A cart's deck frame has two steel side rails. Two cross members join them and rest on the flanges of the chassis's walls. This is the cross member.

Datum: the flange's top, on the cart's middle line; y across the cart.

- The rails are 30 mm square, with inner faces at y = ±185 and tops at z = 20. The deck lies on the rails and on this member.
- The flange reaches y = ±139 and has M6 threads at y = ±40 and ±120.
- The walls are welded and may lean: expect the threads up to 1.5 mm off, square to the member.
- The frame is fixed and released from above, with the deck off.
- The deck needs an M4 thread at y = 0.
- Each end carries up to 490 N from the load and from pushes on the cart's mast.
- 600 a year, indoors.

The flange and the deck are 20 mm apart, so a 20 x 20 x 2 mm square tube fills the height without machining. It is S235, sawn to 370 mm to fit between the rails, and welded to them.

From the flange's end to the rail is 46 mm. With a section modulus of about 730 mm³, 490 N give 490 × 46 / 730 = 31 MPa. At the outer screw's holes about 355 mm³ are left; even the full lever of 65 mm would give only 490 × 65 / 355 = 90 MPa there.

The M6 screws sit inside the tube. Four 12 mm holes in the upper wall let the screws and the key through, and the heads clamp the lower wall alone, so the tube isn't crushed. The lower holes are slots, 9.6 mm across the tube and 7 mm along it. They allow 1.8 mm each way for leaning walls.

In the middle of the top, a countersunk 6 mm hole takes an M4 rivet nut for the deck. It is drilled after welding, so that weld shrinkage doesn't move it.

The model, in FreeCAD:

```python
"""Cross tube. It lies along x, which is the brief's y; z = 0 is the tube's middle, 10 mm above the flange's top."""

import FreeCAD as App
import Part
from FreeCAD import Vector

RIVET_NUT_D = 6
RIVET_NUT_HEAD = 8.3
TOP_SCREW_Y = (-120, -40, 40, 120)
TUBE, TUBE_WALL = 20, 2
RAIL = 30
RAIL_Y = 200
DRIVER_HOLE = 12  # lets the screw into the tube
TUBE_SLOT = (9.6, 7)  # across the tube: it takes up the lean of the welded walls
CROSS_L = 2 * RAIL_Y - RAIL


def rounded_bar(width, height, radius):
    bar = Part.makeBox(CROSS_L, width, height, Vector(-CROSS_L / 2, -width / 2, -height / 2))
    return bar.makeFillet(radius, [e for e in bar.Edges if abs(e.Length - CROSS_L) < 1e-6])


def slot(x, length, width, depth):
    r = width / 2
    y = length / 2 - r
    a, b = Vector(x + r, -y, 0), Vector(x + r, y, 0)
    c, d = Vector(x - r, y, 0), Vector(x - r, -y, 0)
    wire = Part.Wire([
        Part.LineSegment(a, b).toShape(),
        Part.Arc(b, Vector(x, length / 2, 0), c).toShape(),
        Part.LineSegment(c, d).toShape(),
        Part.Arc(d, Vector(x, -length / 2, 0), a).toShape(),
    ])
    return Part.Face(wire).extrude(Vector(0, 0, -depth))


down = Vector(0, 0, -1)

tube = rounded_bar(TUBE, TUBE, TUBE_WALL + 1)
tube = tube.cut(rounded_bar(TUBE - 2 * TUBE_WALL, TUBE - 2 * TUBE_WALL, 1))

top = Vector(0, 0, TUBE / 2)
tube = tube.cut(Part.makeCylinder(RIVET_NUT_D / 2, TUBE / 2, top, down))
# 90 degree countersink
tube = tube.cut(Part.makeCone(RIVET_NUT_HEAD / 2, 0, RIVET_NUT_HEAD / 2, top, down))

for x in TOP_SCREW_Y:
    tube = tube.cut(Part.makeCylinder(DRIVER_HOLE / 2, TUBE / 2, Vector(x, 0, TUBE / 2), down))
    tube = tube.cut(slot(x, *TUBE_SLOT, TUBE))

result = tube.removeSplitter()
Part.show(result)
```
